Both leaves of a robot's powered door turn about one upright axis, on a short pin at the foot and another at the head; 4,000 pins are needed a year. Each pin stands in an 8.03 mm reamed hole in a 3 mm deck and carries two ball bearings of 8 mm bore and 5 mm width, which lie 7 to 12 mm and 24 to 29 mm from the deck's face, each held from outside by a loose 7 mm ring; the far end, 36 mm from the deck, meets either a sheet or a washer, and an M4 screw clamps each end. The screw at the deck bears on a washer, 12 mm across and 1 mm thick, as its 7.6 mm head would enter the reamed hole. The bearings' inner rings are 10.6 mm across, and at the head, where only the deck holds the pin, a push on the door can put 100 N on the far bearing.

The bearings must run true and be clamped without play, so the pin is a spindle with a collar in the middle. I turn it from stainless 303 and grind the two seats to 8.005 mm, a light fit in the inner rings that also stands closely in the deck.

- The collar fills the 12 mm between the bearings. At 10.5 mm across it touches only their inner rings.
- One end runs 2.8 mm into the 3 mm deck, and the other stops 0.2 mm short of the 36 mm. The screws therefore clamp rings and bearings against the collar, and never bottom on the pin.
- M4 threads, 10 mm deep, enter both ends.
- Hanging from the deck, the pin bends under 100 × 26.5 = 2,650 N mm. With the tapped hole taken off, that is 56 MPa, well below the steel's yield.
- Small chamfers at both ends lead the bearings on.
- A grinding wheel can't cut a sharp corner between seat and collar, and the bearings' edges clear a radius of only 0.2 mm. Each seat therefore has a relief groove beside the collar, 1 mm wide and 0.2 mm deep, so that the inner rings lie flat against it. The groove nearer the deck lies beyond the tapped hole, in solid steel; there the push gives 100 × 15.5 = 1,550 N mm, a nominal 36 MPa.

The part in CadQuery (millimetres):

```python
"""Door pivot. A bearing and a ring go on each end; the screws draw them against the collar. The long end is its spigot in the deck."""

import math
import cadquery as cq


def turned(profile):
    """A solid of revolution about Z, from (radius, height) corners."""
    return cq.Workplane("XZ").polyline(profile).close().revolve(360, (0, 0), (0, 1))


PLATE_T = 3
PIVOT_L = 36
PITCH = {3: 0.5, 4: 0.7, 5: 0.8, 6: 1, 8: 1.25, 10: 1.5}
TAP_DRILL = {3: 2.5, 4: 3.3, 5: 4.2, 6: 5, 8: 6.8}


def tapped(d, deep):
    """A blind tapped hole up from z = 0: lead-in, thread, and the drill's run-on."""
    core, end = TAP_DRILL[d] / 2, deep + 3 * PITCH[d]
    return turned([(0, 0), (d / 2 + 0.3, 0), (d / 2, 0.3), (d / 2, deep), (core, deep), (core, end), (0, end + core * math.tan(math.radians(20)))])


BEARING_BORE = 8
BEARING_W = 5
RING_L = 7
PIVOT_COLLAR = 10.5
PIVOT_JOURNAL = RING_L + BEARING_W
PIVOT_SEAT = BEARING_BORE + 0.005
PIVOT_TAP = (4, 10)
PIVOT_ENDS = (0.2 - PLATE_T, PIVOT_L - 0.2)
PIVOT_RELIEF = (1, 0.2)  # width and depth of the grooves beside the collar, where the grinding wheel runs out

r, collar, (foot, head), (wide, deep) = PIVOT_SEAT / 2, PIVOT_COLLAR / 2, PIVOT_ENDS, PIVOT_RELIEF
pin = turned([
    (0, foot), (r - 0.4, foot), (r, foot + 0.4), (r, PIVOT_JOURNAL - wide), (r - deep, PIVOT_JOURNAL - wide), (r - deep, PIVOT_JOURNAL), (collar, PIVOT_JOURNAL),
    (collar, PIVOT_L - PIVOT_JOURNAL), (r - deep, PIVOT_L - PIVOT_JOURNAL), (r - deep, PIVOT_L - PIVOT_JOURNAL + wide), (r, PIVOT_L - PIVOT_JOURNAL + wide),
    (r, head - 0.4), (r - 0.4, head), (0, head),
])
pin = pin.cut(tapped(*PIVOT_TAP).translate((0, 0, foot)))
pin = pin.cut(tapped(*PIVOT_TAP).rotate((0, 0, 0), (1, 0, 0), 180).translate((0, 0, head)))

result = pin
```
